A floor robot finds obstacles with two ultrasonic eyes in its front wall. Each eye needs a soft seat that keeps its 40 kHz vibration out of the wall. Depths run inward from the eye's face.

- Eye: a rigid can, 10 mm in diameter and 7 mm deep. Two 0.7 mm pins, 5 mm apart, leave its back.
- Wall: 2.4 mm thick and curved, with a 12 mm round hole. Across the hole its inner face lies 1.8 to 2.5 mm deep.
- The seat goes in from inside and must not come out forwards.
- A circuit board's edge stands 8.2 mm deep, 4 to 5.6 mm below the eye's axis. It may serve as a backstop when someone pokes the eye.
- The two eyes are 18 mm apart.
- Household dust and splashes.
- 200,000 a year.

The seat has to grip, seal and damp at once, so it is one soft ring of silicone, moulded in a press and parted at its flange.

The bore is 9.76 mm for the 10 mm can, and the outside is 12.24 mm for the 12 mm hole. Each fit squeezes the rubber by 0.12 mm a side, enough to hold without glue. The front edge is narrowed to enter the hole and ends 0.3 mm behind the eye's face.

A flange 14.4 mm across and 1.2 mm thick starts 2.9 mm deep, just behind the deepest part of the wall. It keeps the sleeve from coming out forwards, and leaves 3.6 mm to the next sleeve.

A 1 mm lip closes the back behind the can. Its 7.2 mm opening clears the pins, which span 5.7 mm. The lip ends 8 mm deep, so after 0.2 mm of travel a poked eye rests on the board through rubber.

The model, in FreeCAD:

```python
"""Eye sleeve. z runs inward from the eye's face."""

import FreeCAD as App
import Part
from FreeCAD import Vector

EYE_D = 10
EYE_L = 7
SLEEVE_D = 12
SLEEVE_FLANGE = 2.9


def turn(profile):
    """Revolves a profile of (r, z) points about the upright axis."""
    points = [Vector(r, 0, z) for r, z in profile]
    face = Part.Face(Part.makePolygon(points + points[:1]))
    return face.revolve(Vector(0, 0, 0), Vector(0, 0, 1), 360)


grip, flange = EYE_D / 2 - 0.12, SLEEVE_FLANGE
sleeve = turn([(grip, 0.3), (SLEEVE_D / 2 - 0.3, 0.3), (SLEEVE_D / 2 + 0.12, 0.7), (SLEEVE_D / 2 + 0.12, flange), (SLEEVE_D / 2 + 1.2, flange), (SLEEVE_D / 2 + 1.2, flange + 1.2),
               (SLEEVE_D / 2, flange + 1.2), (SLEEVE_D / 2, EYE_L + 1), (3.6, EYE_L + 1), (3.6, EYE_L), (grip, EYE_L)])

result = sleeve
Part.show(result)
```
